A paper sack's valve is slipped over a horizontal rubber sleeve, 95 mm in diameter. An air cylinder comes down from above and holds the paper there while the sack fills. This part is what touches the paper.

- It sits under the cylinder's flat metal end plate, 118 mm across the sleeve and 44 mm along it.
- Force 150 N, once for every sack.
- The paper must not tear or slip, and small folds in it must not matter.
- From the plate's centre, the sleeve's smooth part reaches 28 mm toward its tip, where a steel band begins, and 60 mm the other way.
- The end plate comes to 12 mm above the sleeve, with plenty of stroke to spare.
- Powder dust, room temperature. It is a wearing part.
- 20 a year, plus spares.

Soft rubber grips paper without cutting it and fills in over folds. Natural rubber does this and wears well under rubbing. The pad is a plain block cut from 12 mm sheet, so it needs no mould and a spare is cheap.

It is 60 mm across the sleeve and 44 mm along it. A flat pad on a 95 mm cylinder touches along a strip. With rubber of about 2.5 MPa modulus, 150 N sinks it by roughly 1 mm and makes a strip some 20 mm wide. The 60 mm width covers that with room for a sleeve that sits off centre. Along the sleeve, the pad ends 6 mm short of the steel band.

The corners are rounded to 4 mm so that they do not catch the paper. The pad is glued to the end plate over its whole face, which keeps screw heads away from the sack.

The model, in CadQuery:

```python
"""Clamp pad."""

import cadquery as cq

YOKE = (118, 44)
PAD_T = 12

result = cq.Workplane("XY").rect(60, YOKE[1]).extrude(PAD_T).edges("|Z").fillet(4)
```
